One of a robot's wrist motors turns a shaft inside the forearm through a pair of spur gears. This is the gear on the motor.

From the collar on the motor's shaft, outward:
- Shaft 22 mm, 50 mm long, with a key 6 mm wide standing 2.5 mm proud and an M8 thread in its end.
- Mating wheel: 48 teeth, module 2, 20° flanks, 16 mm wide from 22 to 38 mm, axis 96 mm away.
- The motor is fitted and removed with the gear on it, through a 104 mm hole in the gearbox wall.
- 11.5 N m rated, 28 N m peak, both ways, at up to 3,000 rpm.
- Runs in grease. Some noise is acceptable; cost counts.
- Quantity: 300 a year.

The wheel and the 96 mm centre distance call for 48 teeth. That makes the tips 100 mm across, which still pass the 104 mm hole with 2 mm to spare all round.

The teeth run from 21 to 39 mm, 1 mm past the wheel at each side, so a small error in height costs no contact. Peak tooth force is 28 / 0.048 = 583 N, about 45 MPa at the root.

A 38 mm hub runs the whole 52 mm length. It is 2 mm longer than the shaft, so a washer and an M8 screw in the shaft's end clamp the gear against the collar and not the shaft against itself. Over the keyway's corners 4.9 mm of wall remains.

I hob it from 16MnCr5, harden the case and polish the flanks. Grinding is saved, and 0.12 mm off the tooth thickness leaves room for distortion.

CAD program (build123d, mm):

```python
"""J6 pinion."""

import math
from collections import namedtuple
from build123d import *

def up(z, x=0, y=0):
    return Plane((x, y, z), x_dir=(1, 0, 0), z_dir=(0, 0, 1))


def polar(radius, angle):
    return radius * math.cos(math.radians(angle)), radius * math.sin(math.radians(angle))


PLAY = 0.04  # off a ground diameter that runs or locates
Motor = namedtuple("Motor", "name side pilot pitch_d bolt shaft reach collar neck flange seam end cap_d cap key kg")
SMALL = Motor("AC servo motor 400 V 1.8 kW, 11.5 N m at 1500 rpm, 3000 rpm at most, 130 flange, with 24 V spring brake and 17 bit absolute encoder",
              130, 110, 145, 8, 22, 58, 28, 8, 12, 135, 187, 92, 230, (6, 2.5), 9.5)
Pair = namedtuple("Pair", "module pinion wheel")
J6_PAIR = Pair(2, 48, 48)
BACKLASH = 0.06
SplineSize = namedtuple("SplineSize", "teeth tip bore")
SPLINE_MODULE, SPLINE_ANGLE = 0.6, 25
WRIST_MOTOR_Y = 112
Wheel = namedtuple("Wheel", "y width length bore hub")
J6_WHEEL = Wheel(142, 16, 23, 17, 24)
CUT = Mode.SUBTRACT


def chamfered(points):
    """The corners of an outline, with each (u, v, -c) opened into a chamfer of c."""
    corners = []
    for before, point, after in zip((points[-1], *points[:-1]), points, (*points[1:], points[0])):
        if len(point) == 3 and point[2] < 0:
            here = Vector(*point[:2])
            corners += [tuple(here - (Vector(*other[:2]) - here).normalized() * point[2])[:2] for other in (before, after)]
        else:
            corners.append(point)
    return corners


def outline(points):
    """A sketch through (u, v), (u, v, radius) or (u, v, -chamfer)."""
    points = chamfered(points)
    with BuildSketch() as sketch:
        Polygon(*[p[:2] for p in points], align=None)
        for point in points:
            if len(point) == 3 and point[2]:
                fillet(sketch.vertices().sort_by_distance(point[:2])[0], point[2])
    return sketch.sketch


def turned(profile, plane=Plane.XY, mode=Mode.ADD):
    """Revolves (radius, height) about the plane's normal."""
    section = Plane(plane.origin, x_dir=plane.x_dir, z_dir=-plane.y_dir) * outline(profile)
    return revolve(section, Axis(plane.origin, plane.z_dir), mode=mode)


Gear = namedtuple("Gear", "module teeth span hub inside fit")


def spline_shift(spline):
    return (spline.tip / SPLINE_MODULE - spline.teeth) / 2 - 1


def plain_bore(d, length, edge=0.5):
    return (d / 2, 0, -edge), (d / 2, length, -edge)


def gear_length(gear):
    return gear.inside[-1][1]


def pinion_gear(pair, wheel):
    """It stands on the motor shaft's collar, and its teeth overlap the wheel's by 1 each way."""
    start = wheel.y - 1 - WRIST_MOTOR_Y - SMALL.neck
    end = start + wheel.width + 2
    length, r = max(end, SMALL.reach - SMALL.neck + 2), 19
    beyond = ((r, end), (r, length, -0.5)) if length > end else ()
    return Gear(pair.module, pair.pinion, (start, end), ((r, 0, -0.5), (r, start), *beyond), plain_bore(SMALL.shaft, length), SMALL.key)


J6_PINION = pinion_gear(J6_PAIR, J6_WHEEL)


def gap_half_angle(module, teeth, radius, pressure, backlash):
    """Half the angle between two involute teeth at a radius, in degrees."""
    pitch_r = module * teeth / 2
    involute = lambda r: math.tan(a := math.acos(min(1, pitch_r * math.cos(math.radians(pressure)) / r))) - a
    return math.degrees(math.pi / (2 * teeth) + backlash / (2 * pitch_r) - involute(pitch_r) + involute(radius))


def flank(module, teeth, over=0, backlash=None):
    """Radius and half gap angle at a flank's root, at the foot and middle of its involute, and at its tip."""
    pitch_r = module * teeth / 2
    root, tip = pitch_r - 1.25 * module, pitch_r + module + over
    foot = max(pitch_r * math.cos(math.radians(20)), root + 0.25 * module)
    return [(r, gap_half_angle(module, teeth, r, 20, backlash or BACKLASH * module)) for r in (root, foot, 0.55 * foot + 0.45 * tip, tip)]


def spline_flank(spline, play, *root):
    """Radius and half gap angle, from just inside the hub's bore to just outside the shaft's tips."""
    thinner = play - 2 * SPLINE_MODULE * spline_shift(spline) * math.tan(math.radians(SPLINE_ANGLE))
    return [(d / 2, gap_half_angle(SPLINE_MODULE, spline.teeth, d / 2, SPLINE_ANGLE, thinner)) for d in (*root, spline.bore - 0.1, (spline.bore + spline.tip) / 2, spline.tip + 0.2)]


def toothed(side, teeth):
    """A wheel with its first tooth on +x; the last three places of its flank lie on an arc."""
    step, edges = 360 / teeth, []
    for k in range(teeth):
        rise, fall = ([polar(r, k * step + way * (step / 2 - a)) for r, a in side] for way in (-1, 1))
        edges += [Edge.make_line(rise[-1], fall[-1]), Edge.make_line(fall[0], polar(side[0][0], (k + 0.5) * step + side[0][1]))]
        for line in (rise, fall):
            edges += [Edge.make_three_point_arc(*line[-3:]), *(Edge.make_line(root, line[-3]) for root in line[:-3])]
    with BuildSketch(mode=Mode.PRIVATE) as sketch:
        add(Face(Wire.combine(edges)[0]))
    return sketch.sketch


def cut_hub_spline(spline, start, end, thinner=0):
    extrude(up(start) * toothed(spline_flank(spline, -PLAY - thinner), spline.teeth), end - start, mode=CUT)


def keyway_top(bore, key):
    return bore / 2 + key[1] + 0.3


def cut_keyway(bore, key, length):
    Box(keyway_top(bore, key), key[0], length, align=(Align.MIN, Align.CENTER, Align.MIN), mode=CUT)


def gear_blank(gear, over=0):
    tip, (start, end) = gear.module * (gear.teeth + 2) / 2 + over, gear.span
    return (*(p for p in gear.hub if p[1] <= start), (tip, start), (tip, end), *(p for p in gear.hub if p[1] >= end), *reversed(gear.inside))


gear = J6_PINION

with BuildPart() as part:
    turned(gear_blank(gear, 1))
    extrude(toothed(flank(gear.module, gear.teeth), gear.teeth), gear_length(gear), mode=Mode.INTERSECT)
    if isinstance(gear.fit, SplineSize):
        cut_hub_spline(gear.fit, 0, gear_length(gear))
    else:
        cut_keyway(2 * gear.inside[-1][0], gear.fit, gear_length(gear))

result = part.part
```
